- A rinse gun hangs on this peg at the front of a kitchen machine, and is taken off and hung up all day.
- Datum: the front face of the cabinet panel, at the peg's axis.
- The gun has an eye with a 16 mm hole, 4 mm thick. It hangs with its middle 47 mm in front of the panel.
- The worktop's skirt hangs 33.5 to 35 mm in front of the panel, and ends 6 mm above the axis.
- The panel is 1.2 mm, backed by a 3 mm plate. An M5 × 12 screw comes through both from behind.
- Someone may pull down on the hanging gun with 100 N.
- The gun mustn't slide off when it is knocked.
- Wet, with cleaning agents; 300 a year.

A round peg suits a round eye, so I turn it from 304 bar. It is 10 mm across: that stays 1 mm below the skirt, and leaves the 16 mm eye loose enough to find by feel.

The plain part is 55 long, 6 more than the eye's front face needs. Then comes a head of 14 mm, 3 thick. It passes through the eye with 2 to spare, but stands 2 mm above the peg, so the gun must be lifted to come off.

The M5 thread is 11 deep, for the 7.8 mm of screw that stands out of the panel. With 100 N at 47 mm, the root bends under 4.7 N m. Round the thread there are 92 mm³ of section, which gives 51 MPa. The screw holds against the 4.6 mm radius of the peg's chamfered end with 1.02 kN, or 72 MPa. Both are well within stainless.

The model, in CadQuery:

```python
"""Gun peg, drawn standing: z runs forward from the panel's front face."""

import cadquery as cq

PITCH = {3: 0.5, 4: 0.7, 5: 0.8, 6: 1.0, 8: 1.25}  # ISO metric coarse
HALF_D = 400
VALVE_Y = -434
GUN_EYE = (-8, -13, 121)
EYE_D = 16
PEG_D = 10


def tapped(body, depth, size):
    """A blind thread up from z = 0; the drill goes three pitches further."""
    thread = cq.Workplane("XY").circle(size / 2).extrude(depth)
    drill = cq.Workplane("XY").circle((size - PITCH[size]) / 2).extrude(depth + 3 * PITCH[size])
    return body.cut(thread).cut(drill)


PEG_L = -(VALVE_Y + GUN_EYE[1]) - HALF_D + 8
PEG_EDGE, PEG_THREAD = 0.4, 11

head = (
    cq.Workplane("XY", origin=(0, 0, PEG_L))
    .circle((EYE_D - 2) / 2)
    .extrude(3)
    .edges("%CIRCLE")
    .chamfer(PEG_EDGE)
)

peg = (
    cq.Workplane("XY")
    .circle(PEG_D / 2)
    .extrude(PEG_L)
    .faces("<Z")
    .edges()
    .chamfer(PEG_EDGE)
    .union(head)
)

result = tapped(peg, PEG_THREAD, 5)
```
